The outer body of a robotic mower covers a sealed electronics box, carries the camera, lights and controls, and stands in sun and rain; 20,000 are made a year, on a press that takes 700 x 500 mm. In mm from the nose, the centre line and the lawn, it is screwed from below to posts at (250, ±165, 184) and (564, ±108, 228), and clears the box's top at 208, wheels of 104 radius at (478, 104) that span 170 to 208 from the centre, and a bumper that moves below 90, at the nose's middle below 102. It holds a control console on six seats at (244, ±42), (425, ±46) and (526, ±42), height 234, a height shaft of 14 diameter at (384, 0) in a collar of the box, 24 in diameter and up to 215, a light bar 282 wide and 19 high centred at 134, and a top trim 3 thick on eight screws.

ASA keeps its colour and toughness in the sun, and a 3 mm wall lets one moulding span the whole mower.

The console's seam will leak, so I don't try to seal it. Under the console the shell dips into a pan at 216 mm, 5 mm clear of the box with its wall. The sprue enters in the middle of this pan, where nobody sees it, and is drilled out to 10 mm. Its hole is then a drain, though not the only one: the larger holes for the shaft, the sounder and the console's lead have no rims, so water also runs through them onto the sealed box. The height shaft passes through a 30 mm hole, which leaves 3 mm round the box's collar, and the six console seats rise from the pan's floor.

The trim lies in a bed 3.3 mm deep, so it ends nearly flush. The mould parts along the hem at 90 mm and follows the wheel arches and open tail, which therefore need no slides. Only the light bar's window has one. Each arch leaves nearly 8 mm over the top of the tyre. Crossed ribs tie the four mounting bosses to the skin, and creases are rounded inside, where a knock would start a crack.

The model, in CadQuery:

```python
"""Shell. x = 0 is the datum at the mower's nose, about 2 mm ahead of the bumper; the shell itself begins at about x = 14."""

import math
import cadquery as cq

DIAL_X = 384
WALL = 3
SEAM = 0.4  # between covers
INNER_R = WALL / 2
OUTER_R = 1.5 * WALL
HEM_Z = 90  # lower edge of the shell
PAN_Z = 216  # floor of the shell under the console
_ = None  # a crease that has run out into the face at this station
SHELL = [
    [(13, 0, 90), _, _, (17, 0, 167), (30, 0, 177), (41, 0, 200), _, _, _, _, (54, 0, 204)],
    [(13, 45, 90), _, _, (17, 44, 167), (31, 43, 177), (43, 41, 200), _, _, _, _, (55, 28, 204)],
    [(14, 80, 90), _, _, (19, 79, 168), (33, 74, 177), (45, 69, 200), _, _, _, _, (57, 50, 204)],
    [(17, 111, 90), _, _, (23, 108, 170), (36, 104, 179), (50, 98, 199), _, _, _, _, (73, 74, 205)],
    [(50, 138, 90), _, _, (56, 136, 171), (66, 131, 180), (79, 127, 199), _, _, _, _, (96, 84, 209)],
    [(94, 175, 90), _, _, (97, 169, 171), (102, 161, 178), (115, 154, 198), _, _, _, _, (125, 96, 216)],
    [(140, 179, 90), _, _, (140, 175, 172), (140, 168, 178), (146, 161, 195), _, (150, 153, 201), (151, 149, 203), (152, 145, 205), (160, 109, 225)],
    [(178, 183, 90), (178, 181, 128), (178, 180, 135), (178, 178, 173), (178, 174, 178), (178, 169, 194), _, (180, 162, 202), (181, 159, 204), (182, 156, 206), (190, 119, 232)],
    [(200, 185, 90), (200, 183, 128), (200, 181, 135), (200, 179, 174), (200, 176, 178), (200, 173, 193), _, (200, 166, 205), (200, 161, 207), (202, 157, 214), (208, 123, 235)],
    [(235, 189, 90), (235, 187, 128), (235, 184, 135), (235, 182, 174), (235, 180, 178), (235, 178, 193), _, (235, 170, 209), (235, 155, 215), (233, 148, 231), (240, 130, 241)],
    [(275, 193, 90), (275, 191, 128), (275, 187, 135), _, _, (275, 184, 193), _, (275, 172, 211), (275, 152, 221), (277, 145, 240), (282, 137, 246)],
    [(318, 198, 90), (318, 196, 128), (315, 192, 135), _, _, (312, 189, 198), _, (308, 172, 215), (310, 151, 229), (314, 145, 247), (320, 136, 250)],
    [(352, 201, 90), (349, 200, 128), (342, 195, 135), _, _, (340, 191, 216), _, (338, 169, 228), (342, 150, 240), (346, 144, 252), (350, 134, 254)],
    [(375, 203, 90), (372, 200, 174), (365, 196, 179), _, _, (371, 193, 240), (376, 184, 244), (376, 165, 247), (376, 147, 249), (377, 142, 255), (380, 131, 257)],
    [(402, 204, 90), (398, 199, 205), _, _, _, (398, 194, 242), (400, 184, 249), (400, 162, 253), (401, 145, 255), (402, 140, 259), (405, 129, 260)],
    [(470, 206, 90), _, _, (468, 199, 210), _, (457, 194, 246), (455, 184, 255), (455, 155, 259), (455, 140, 260), (455, 135, 262), (455, 124, 263)],
    [(566, 208, 90), _, _, (562, 202, 187), (555, 200, 195), (512, 194, 249), (499, 184, 259), (498, 150, 262), _, _, (498, 118, 264)],
    [(590, 209, 90), _, _, (583, 202, 187), (573, 199, 194), (531, 194, 250), (513, 183, 261), _, _, _, (516, 115, 264)],
    [(598, 186, 90), _, _, (592, 182, 189), (579, 181, 196), (540, 178, 251), (524, 169, 261), _, _, _, (535, 104, 263)],
    [(614, 140, 90), _, _, (609, 139, 202), (592, 136, 208), (574, 133, 248), (562, 127, 257), _, _, _, (562, 87, 259)],
    [(621, 95, 90), _, _, (616, 95, 202), (597, 92, 208), (589, 87, 241), (582, 80, 252), _, _, _, (576, 69, 255)],
    [(615, 60, 90), _, _, (610, 60, 202), (600, 57, 208), (597, 54, 234), (595, 52, 244), _, _, _, (587, 46, 247)],
    [(616, 0, 90), _, _, (611, 0, 202), (601, 0, 208), (597, 0, 234), (595, 0, 244), _, _, _, (587, 0, 247)],
]
CONSOLE = [
    [(134, 0, 232), (146, 0, 237), 223], [(135, 14, 232), (147, 13, 237), 223], [(136, 27, 232), (148, 26, 237), 223],
    [(138, 40, 232), (150, 42, 238), 223], [(152, 46, 235), (168, 48, 244), 223], [(168, 54, 238), (182, 50, 249), 223],
    [(188, 63, 241), (196, 54, 254), 223], [(208, 73, 244), (213, 59, 260), 238], [(224, 82, 247), (229, 63, 266), 250],
    [(248, 91, 250), (250, 67, 269), 257], [(284, 92, 254), (284, 71, 272), 257], [(320, 94, 258), (320, 73, 274), 257],
    [(350, 93, 260), (350, 74, 275), 257], [(380, 92, 262), (380, 74, 275), 257], [(405, 90, 263), (405, 74, 275), 257],
    [(455, 85, 264), (455, 72, 274), 257], [(498, 80, 264), (498, 69, 271), 257], [(522, 76, 264), (520, 67, 269), 257],
    [(545, 72, 263), (540, 65, 266), 250], [(563, 70, 262), (555, 63, 263), 240], [(564, 54, 256), (557, 50, 257), 240],
    [(564, 36, 251), (558, 33, 252), 240], [(565, 0, 251), (559, 0, 252), 240],
]
ARCH = [(355, 80), (360, 110), (370, 139), (384, 166), (402, 194), (413, 208), (455, 215), (489, 216), (531, 213), (554, 181)]
TAIL_Z = 181
HUMP = [(90, 86), (70, 104)]  # half width and height of the bumper's hump, foot and top
BAR_Z, BAR_H, BAR_Y = 134, 19, 141  # light bar
HOOD_Y, HOOD_Z = 45, 171  # camera hood at its foot


def flip(p):
    return cq.Vector(p.x, -p.y, p.z)


def filled(rows):
    """The corner points as vectors; a crease that has run out lies evenly between its neighbours."""
    out = []
    for row in rows:
        known = [k for k, p in enumerate(row) if p is not None]
        line = []
        for a, b in zip(known, known[1:]):
            start, end = cq.Vector(row[a]), cq.Vector(row[b])
            line += [start + (end - start) * ((k - a) / (b - a)) for k in range(a, b)]
        out.append(line + [cq.Vector(row[-1])])
    return out


def heading(line, i):
    """The way a half outline runs at its point i."""
    before = line[i - 1] if i else flip(line[1])
    after = line[i + 1] if i + 1 < len(line) else flip(line[-2])
    return ((line[i] - before).normalized() + (after - line[i]).normalized()).normalized()


def crease(rows, k):
    return [row[k] for row in filled(rows)]


def inward(line, by, rise=0.0, z=None):
    """A half outline moved in by so much, and up by rise or to the level z."""
    flat = [cq.Vector(p.x, p.y, 0) for p in line]
    up = cq.Vector(0, 0, 1)
    return [flat[i] + heading(flat, i).cross(up) * by + up * (p.z + rise if z is None else z) for i, p in enumerate(line)]


def blend(before, line, after, radius):
    """A crease rounded off: the lines where the round begins and ends, with the crease between them."""
    band = []
    for a, p, b in zip(before, line, after):
        reach = min(radius * max(math.tan((p - a).getAngle(b - p) / 2), 0.6), 0.45 * (a - p).Length, 0.45 * (b - p).Length)
        band.append((p + (a - p).normalized() * reach, p, p + (b - p).normalized() * reach))
    return list(zip(*band))


def eased(*creases):
    """The creases in their order; one that is given with a radius is rounded off, the last into the floor that closes it."""
    lines = [c if isinstance(c[0], cq.Vector) else c[0] for c in creases]
    lines.append(inward(lines[-1], 12))
    return [c if isinstance(c[0], cq.Vector) else blend(lines[k - 1], lines[k], lines[k + 1], c[1]) for k, c in enumerate(creases)]


def under(rows, wall):
    """The creases of the inner face, one wall under the outer."""
    grid, out = filled(rows), []
    lines = list(zip(*grid))
    for i, row in enumerate(rows):
        known, new = [k for k, p in enumerate(row) if p is not None], [None] * len(row)
        for j, k in enumerate(known):
            steps = [grid[i][b] - grid[i][a] for a, b in zip(known, known[1:])][max(j - 1, 0):j + 1]
            a, b = (heading(lines[k], i).cross(s).normalized() for s in (steps[0], steps[-1]))
            new[k] = grid[i][k] + (a + b) * (wall / (1 + a.dot(b)))
        out.append(new)
    return out


def spans(line):
    """A smooth closed curve that rounds the corners of a half outline and its mirror image: three poles to each corner."""
    full = [*line, *(flip(p) for p in line[-2:0:-1])]
    return [[(full[i - 1] + p) * 0.5, p, (p + full[(i + 1) % len(full)]) * 0.5] for i, p in enumerate(full)]


def closed(line):
    """The flat face that closes a crease across the centre line."""
    return cq.Face.makeFromWires(cq.Wire.assembleEdges([cq.Edge.makeBezier(span) for span in spans(line)]))


def patch(*rows):
    """A face over two or three rows of three poles."""
    face = cq.Face.makeRuledSurface(cq.Edge.makeBezier(rows[0]), cq.Edge.makeBezier(rows[-1]))
    if len(rows) == 2:
        return face
    surface = face._geomAdaptor()
    surface.IncreaseDegree(2, 2)
    for v, row in enumerate(rows, 1):
        for u, pole in enumerate(row, 1):
            surface.SetPole(u, v, pole.toPnt())
    return face.trim(0.0, 1.0, 0.0, 1.0)


def sculpt(*lines):
    """A solid skinned from crease to crease; a blend may stand for a crease."""
    bands = [[line] if isinstance(line[0], cq.Vector) else line for line in lines]
    strips = [*((low[-1], high[0]) for low, high in zip(bands, bands[1:])), *(band for band in bands if len(band) > 1)]
    faces = [patch(*poles) for strip in strips for poles in zip(*map(spans, strip))]
    return cq.Solid.makeSolid(cq.Shell.makeShell(faces + [closed(bands[0][0]), closed(bands[-1][-1])]))


def slope(degrees):
    return math.tan(math.radians(degrees))


def post(x, y, z0, z1, d, draft=1.0):
    """A round boss or core pin, d across at z1, that widens by its draft towards z0."""
    height = abs(z1 - z0)
    foot, way = cq.Vector(x, y, z0), cq.Vector(0, 0, math.copysign(1, z1 - z0))
    if not draft:
        return cq.Solid.makeCylinder(d / 2, height, foot, way)
    return cq.Solid.makeCone(d / 2 + height * slope(draft), d / 2, height, foot, way)


def rounded(points, radius=0.0):
    """A flat outline through the points (u, v), with round corners; a third number is that corner's own radius."""
    tips, ends, edges = [cq.Vector(p[0], p[1], 0) for p in points], [], []
    for k, p in enumerate(tips):
        a, b = (tips[k - 1] - p).normalized(), (tips[(k + 1) % len(tips)] - p).normalized()
        r, half = points[k][2] if len(points[k]) > 2 else radius, math.acos(max(a.dot(b), -1)) / 2
        ends.append((p + a * (r / math.tan(half)), p + (a + b).normalized() * (r / math.sin(half) - r), p + b * (r / math.tan(half))) if r else (p,))
    for before, arc in zip(ends[-1:] + ends, ends):
        if (before[-1] - arc[0]).Length > 1e-6:
            edges.append(cq.Edge.makeLine(before[-1], arc[0]))
        if len(arc) > 1:
            edges.append(cq.Edge.makeThreePointArc(*arc))
    return cq.Wire.assembleEdges(edges)


def oblong(length, width, radius=0.0):
    return rounded([(a * length / 2, b * width / 2) for a, b in ((-1, -1), (1, -1), (1, 1), (-1, 1))], radius)


def pad(x, y, z0, z1, length, width, radius=0.0, draft=1.0):
    """An oblong block or core, length x width at z1, that widens by its draft towards z0."""
    more = abs(z1 - z0) * slope(draft)
    top = oblong(length, width, radius).translate(cq.Vector(x, y, z1))
    if not draft:
        return cq.Solid.extrudeLinear(cq.Face.makeFromWires(top), cq.Vector(0, 0, z0 - z1))
    foot = oblong(length + 2 * more, width + 2 * more, radius and radius + more).translate(cq.Vector(x, y, z0))
    return cq.Solid.makeLoft([foot, top], True)


def across(points, y0, y1, radius=0.0):
    """A side outline (x, z), run from y0 to y1."""
    face = cq.Face.makeFromWires(rounded(points, radius)).moved(cq.Location(cq.Vector(0, y0, 0), cq.Vector(1, 0, 0), 90))
    return cq.Solid.extrudeLinear(face, cq.Vector(0, y1 - y0, 0))


def facing(x, wire):
    """A front outline (y, z), stood up at x."""
    return wire.moved(cq.Location(cq.Plane.named("YZ", (x, 0, 0))))


def lengthwise(points, x0, x1, radius=0.0):
    return cq.Solid.extrudeLinear(cq.Face.makeFromWires(facing(x0, rounded(points, radius))), cq.Vector(x1 - x0, 0, 0))


def both(half):
    """A half outline (y, z) and its mirror image."""
    return [*half, *((-y, *rest) for y, *rest in reversed(half) if y)]


def pairs(*spots):
    return [(x, s * y, *rest) for x, y, *rest in spots for s in (-1, 1)]


def inset(points, by):
    """An anticlockwise outline, moved in."""
    out, up = [], cq.Vector(0, 0, 1)
    tips = [cq.Vector(p[0], p[1], 0) for p in points]
    for k, p in enumerate(tips):
        a = up.cross((p - tips[k - 1]).normalized())
        b = up.cross((tips[(k + 1) % len(tips)] - p).normalized())
        moved = p + (a + b) * (by / (1 + a.dot(b)))
        out.append((moved.x, moved.y, points[k][2] - by * math.copysign(1, a.cross(b).z)))
    return out


def prism(points, z0, z1, in0=0.0, in1=0.0):
    """An outline (x, y, corner radius) from z0 to z1, moved in by in0 and in1 there."""
    return cq.Solid.makeLoft([rounded(inset(points, by)).translate(cq.Vector(0, 0, z)) for z, by in ((z0, in0), (z1, in1))], True)


BIG, MID, SMALL = (3.9, 3.0, 4.4, 8.4), (3.5, 2.7, 4.0, 7.4), (2.9, 2.2, 3.3, 6.2)
INLAY, BED_R = WALL + 0.3, 0.7  # depth of the trim's bed in the shell, and its corner, which the trim's edge clears
TRIM_SCREWS = pairs((112, 62, 203), (230, 104, 226), (380, 111, 243), (505, 98, 248))  # x, y, foot of the boss
CONSOLE_SCREWS, CONSOLE_FOOT = pairs((244, 42), (425, 46), (526, 42)), 234
SHELL_POSTS = pairs((250, 165, 184), (564, 108, 228))  # x, y, foot of the boss
SPRUE_X, DRAIN_D = 335, 10  # the sprue is drilled out, and its hole drains the pan
LOOM_X, LOOM_Y, LOOM_D = 545, -52, 18  # where the console's lead leaves the pan
SOUNDER_AT, SOUND_D = (459, 30), 24  # the display board's sounder, and the hole under it in the pan
BADGE_X = 106
BADGE = [(-26, 0, 4), (12, -33, 4), (12, 33, 4)]
BAR_SCREWS = pairs((29, 60))
BAR_TAB_Z = 142.5
TRIM_EDGE = crease(SHELL, -1)
TRIM_SEAM = [cq.Vector(r[0]) for r in CONSOLE]


def hole(x, y, z0, z1, d):
    return post(x, y, z0, z1, d, 0)


def pilot(x, y, mouth, end, d):
    """A cored hole with its draft, d across at half its depth."""
    return post(x, y, mouth, end, d - abs(end - mouth) * slope(0.6), 0.6)


def bar_outline(x, more=0.0):
    """The light bar seen from the front: its ends are cut off at the lower corners."""
    y, low, high = BAR_Y + more, BAR_Z - BAR_H / 2 - more, BAR_Z + BAR_H / 2 + more
    return facing(x, rounded(both([(y - 6, low), (y, low + 6), (y, high)]), 2.5))


def nose_line(z, depth):
    """The shell's nose at the height z, so far under its face."""
    line = [row[0] + (row[3] - row[0]) * ((z - HEM_Z) / (row[3].z - HEM_Z)) for row in filled(SHELL)[:6]]
    return inward([*line, cq.Vector(120, 150, z), cq.Vector(121, 70, z), cq.Vector(122, 0, z)], depth, z=z)


def arches(reach=40):
    """What the wheel arches and the open tail take out of the shell, so far out from the arches' inner side."""
    side = 175
    return [
        *(across([*ARCH, (ARCH[-1][0] + 10, ARCH[0][1])], s * side, s * (side + reach), 8) for s in (-1, 1)),
        pad(550 + reach, 0, HEM_Z - 6, TAIL_Z + 1, 2 * reach, 2 * (side + reach + 5), draft=0),
    ]


def shell_form():
    """The shell's outer body, the room under it, and the light bar's window."""
    bed, bed_in = inward(TRIM_EDGE, 0.3, -INLAY), inward(TRIM_SEAM, -5, -INLAY - 2)
    pan = inward(TRIM_SEAM, -2, z=PAN_Z)
    soffit, brim, bottom = inward(bed, -1.5, -WALL), inward(bed_in, -WALL, -WALL), inward(pan, -WALL + 0.3, -WALL)
    rows = under(SHELL, WALL)
    for row, point in zip(rows[-3:], soffit[-3:]):  # at the tail the inner face runs straight to the underside of the trim's bed
        row[-1] = point

    *side, ledge_top, shoulder, chamfer_line, lip, scoop, brow, edge = zip(*filled(SHELL))
    outside = sculpt(*eased(
        *side, (ledge_top, INNER_R), shoulder, chamfer_line, lip, (scoop, INNER_R), brow, edge,
        (bed, BED_R), (bed_in, OUTER_R), (pan, INNER_R),
    ))
    outside = outside.fuse(
        *(post(x, y, PAN_Z - 1, CONSOLE_FOOT, 14, 2) for x, y in CONSOLE_SCREWS),
        pad(22.4, 0, BAR_Z + BAR_H, HOOD_Z - SEAM, 12, 2 * HOOD_Y - 3, 1, 0.6),
    )  # the console's seats, the chin under the camera
    seats = [e for e in outside.Edges() if e.geomType() == "CIRCLE" and abs(e.Center().z - PAN_Z) < 0.01]
    outside = outside.fillet(INNER_R, seats).clean()
    outside = outside.cut(*(post(x, y, z + 25, z, MID[3] + 1) for x, y, z in TRIM_SCREWS))

    hem, sill, sill_top, ledge, ledge_top, shoulder, chamfer_line, lip, scoop, brow, _edge = zip(*filled(rows))
    hollow = sculpt(*eased(
        inward(hem, -0.2, z=HEM_Z - 5), sill, sill_top, (ledge, INNER_R), ledge_top,
        *((line, INNER_R) for line in (shoulder, chamfer_line, lip)), scoop,
        *((line, INNER_R) for line in (brow, soffit, brim)), (bottom, OUTER_R),
    ))
    hollow = hollow.cut(
        *(post(x, y, z + 22, z - WALL, MID[3] + 6) for x, y, z in TRIM_SCREWS),
        *(post(x, y, z + 36, z, BIG[3]) for x, y, z in SHELL_POSTS),
        *(post(x, y, BAR_TAB_Z + 36, BAR_TAB_Z, SMALL[3], 0.6) for x, y in BAR_SCREWS),
    )
    for x, y, z in SHELL_POSTS:  # crossed ribs tie each boss to the skin
        hollow = hollow.cut(pad(x, y, z + 50, z + 1, 36, 1.6, draft=0.6), pad(x, y, z + 50, z + 1.5, 1.6, 32, draft=0.6))
    hollow = hollow.fuse(
        *arches(),
        lengthwise(both([(HUMP[0][0] + 4, HUMP[0][1] - 1), (HUMP[1][0] + 1, HUMP[1][1] + 2)]), 5, 30),
        pad(50, 0, 160, 225, 54, 2 * HOOD_Y, 2, 0.6),
        prism(BADGE, 195, 235, -7.2, -6.6).translate(cq.Vector(BADGE_X, 0, 0)),
    )  # arches, tail, notch over the bumper, openings for camera and badge
    hollow = hollow.fuse(
        *(post(x, y, PAN_Z - 6, CONSOLE_FOOT - WALL, 8.4, 2) for x, y in CONSOLE_SCREWS),
        *(hole(x, y, PAN_Z, CONSOLE_FOOT + 1, MID[2]) for x, y in CONSOLE_SCREWS),
        *(hole(x, y, z - 5, z + 1, MID[2]) for x, y, z in TRIM_SCREWS),
        *(pilot(x, y, z - 1, z + 23, BIG[1]) for x, y, z in SHELL_POSTS),
        *(pilot(x, y, BAR_TAB_Z - 1, BAR_TAB_Z + 16, SMALL[1]) for x, y in BAR_SCREWS),
        hole(DIAL_X, 0, PAN_Z - 6, PAN_Z + 1, 30),
        hole(LOOM_X, LOOM_Y, PAN_Z - 6, PAN_Z + 1, LOOM_D),
        hole(*SOUNDER_AT, PAN_Z - 6, PAN_Z + 1, SOUND_D),
    )

    window = cq.Solid.makeLoft([bar_outline(5, 1.0), bar_outline(70, 0.3)], True)
    window = window.cut(sculpt(nose_line(BAR_Z - 14, 5), nose_line(BAR_Z + 14, 5)))
    return outside, hollow, window


outside, hollow, window = shell_form()
shell = outside.cut(hollow).cut(window, hole(SPRUE_X, 0, PAN_Z - 6, PAN_Z + 1, DRAIN_D))

result = cq.Workplane(obj=shell)
```
